This is the lower rear panel of a street sweeper. It rides on the litter hopper, and swings out with it.

Datum: the road and the centre line, in mm.

- Two studs with M5 threads hold it, 180 to each side and 270 up. Two more, 325 higher, hold the panel above. The welded studs may be out by 1 mm.
- The panel above starts at 401 and is joined to it by bonded straps. The outside carries on that panel's surface: leaning 6°, and curved across on an 1,800 radius.
- The fixed side panels start 262 to each side. They must not rub.
- Two charging contacts with 20 mm stems: 50 to each side, 343 up.
- A rubber safety edge, 500 long, is glued on at 212 up. Its leads enter 120 to each side.
- Keep 90 clear of the road.
- Full sun, rain, salt; parts reach 40 °C above the shop's temperature.
- 200 a year.

A large curved panel at 200 a year suits vacuum forming, which needs only one simple mould. I take ASA, 5 mm thick, because it stands sun without paint.

The panel is 518 mm wide, which leaves a 3 mm gap to each side panel for the swing. It runs from 96 to 400 mm above the road. Its lowest 90 mm curl under on a 150 mm radius, which stiffens the free edge.

The studs' holes are 9.5 mm for M5 screws with flanged heads, so there are 2.25 mm of play all round. Stainless washers of 15 mm under the heads cover them. Between screws 360 mm apart, the plastic grows by 360 × 0.00009 × 40 = 1.3 mm in the sun, or 0.65 at each. With 1 mm of weld error that makes 1.65 mm, which the 1.75 mm of play in an 8.5 mm hole would just take. But the panel above, joined to it and held 325 mm higher, adds growth up and down: 325 × 0.00009 × 40 = 1.17 mm, or 0.58 at each. Both ways together make √(0.65² + 0.58²) = 0.87 mm, and 1.87 mm with the weld error. Holes of 8.5 mm would be 0.12 mm short of that. If the panel above has such holes, they leave it only √(0.75² − 0.65²) = 0.37 mm up and down. The other 0.80 mm then falls to the holes here, which need 1 + √(0.65² + 0.80²) = 2.03 mm, and have it. The fitter centres the panel between the side panels before tightening the screws. The fit is still to be tested in the heat.

The contacts get 20.5 mm holes, and the safety edge's leads two of 8.5 mm. All are drilled after forming.

The model, in FreeCAD:

```python
"""Bumper."""

import math
import FreeCAD as App
import Part
from FreeCAD import Vector

SIDES = (-1, 1)  # left, right
WALL = 5
CONTOUR_START, CONTOUR_FACING = (-718, 60), 184.5
CONTOUR = [(1520, 36), (190, 51.5), (4100, 12), (200, 75), (7500, 5.6), (150, 54)]  # nose, roof and tail as tangent arcs: radius, degrees
CROWN_R = 1800
SEAT = 0.18  # room for paint, glue or a sealing washer on a formed panel's free side
SEAM_Y = 262
BELT_Z = 400
HEM_Z = 96
GAP = 1
PANEL_HOLE = 8.5
STUD_HOLE = 9.5  # under 15 mm washers: takes up the studs' scatter and the growth of both joined panels in the sun
CROSS_EDGE_FACING = (7.2, 4.6)
CROSS_EDGE_LEADS = (-120, 120)
STEM_HOLE = 20.5
TAIL_FACING = 6.3
TAIL_SPREAD = 1.25
TAIL_BOSS_Y = 180


def facing(angle):
    """The direction in the XZ plane at this angle (0 rear, 90 up, 180 ahead)."""
    a = math.radians(angle)
    return Vector(math.cos(a), 0, math.sin(a))


def block(x0, x1, y0, y1, z0, z1):
    return Part.makeBox(x1 - x0, y1 - y0, z1 - z0, Vector(x0, y0, z0))


def holes(d, places, z0=-20, z1=20):
    return [Part.makeCylinder(d / 2, z1 - z0, p + out * z0, out) for p, out in places]


def contour_arcs():
    """Centre, radius, first facing angle and sweep of each arc of the contour."""
    point, angle = Vector(CONTOUR_START[0], 0, CONTOUR_START[1]), CONTOUR_FACING
    for radius, swept in CONTOUR:
        centre = point - facing(angle) * radius
        yield centre, radius, angle, swept
        angle -= swept
        point = centre + facing(angle) * radius


def crown(y, inset):
    return inset * math.hypot(1, y / CROWN_R) + y * y / (2 * CROWN_R)


def on_contour(angle, y):
    """The point on nose, roof or tail that faces this angle (0 rear, 90 up, 180 ahead), and the way out."""
    centre, radius = next((c, r) for c, r, first, swept in contour_arcs() if angle >= first - swept)
    out = facing(angle)
    p = centre + out * (radius - crown(y, 0))
    return Vector(p.x, y, p.z), Vector(out.x, y / CROWN_R, out.z).normalize()


def tail_screws(level, rise=SEAT):
    places = [on_contour(TAIL_FACING + level * TAIL_SPREAD, s * TAIL_BOSS_Y) for s in SIDES]
    return [(p + out * rise, out) for p, out in places]


def pair_on_contour(angle, y):
    return [on_contour(angle, s * y) for s in SIDES]


DOCK_CONTACTS = pair_on_contour(5.6, 50)


def contour_block(inset):
    """All that lies under nose, roof and tail."""
    sections = []
    for y in (-500, 0, 500):
        arcs = []
        for c, r, first, swept in contour_arcs():
            c = c + Vector(0, y, 0)
            arcs.append([c + facing(first - swept * t) * (r - crown(y, inset)) for t in (0, 0.5, 1)])
        edges = [Part.Arc(*points).toShape() for points in arcs]
        base = Part.makePolygon([arcs[-1][2], Vector(500, y, 0), Vector(-500, y, 0), arcs[0][0]])
        sections.append(Part.Wire(edges + base.Edges))
    return Part.makeLoft(sections, True, False)


def skin(solid, *box):
    """One wall of a solid, inside a box."""
    return solid(0).common(block(*box)).cut(solid(WALL))


part = skin(contour_block, 0, 900, -SEAM_Y + 3 * GAP, SEAM_Y - 3 * GAP, HEM_Z, BELT_Z)
cutters = holes(STUD_HOLE, tail_screws(-1))
cutters += holes(PANEL_HOLE, [on_contour(CROSS_EDGE_FACING[1], y) for y in CROSS_EDGE_LEADS])
cutters += holes(STEM_HOLE, DOCK_CONTACTS)
for cutter in cutters:
    part = part.cut(cutter)

result = part
Part.show(result)
```
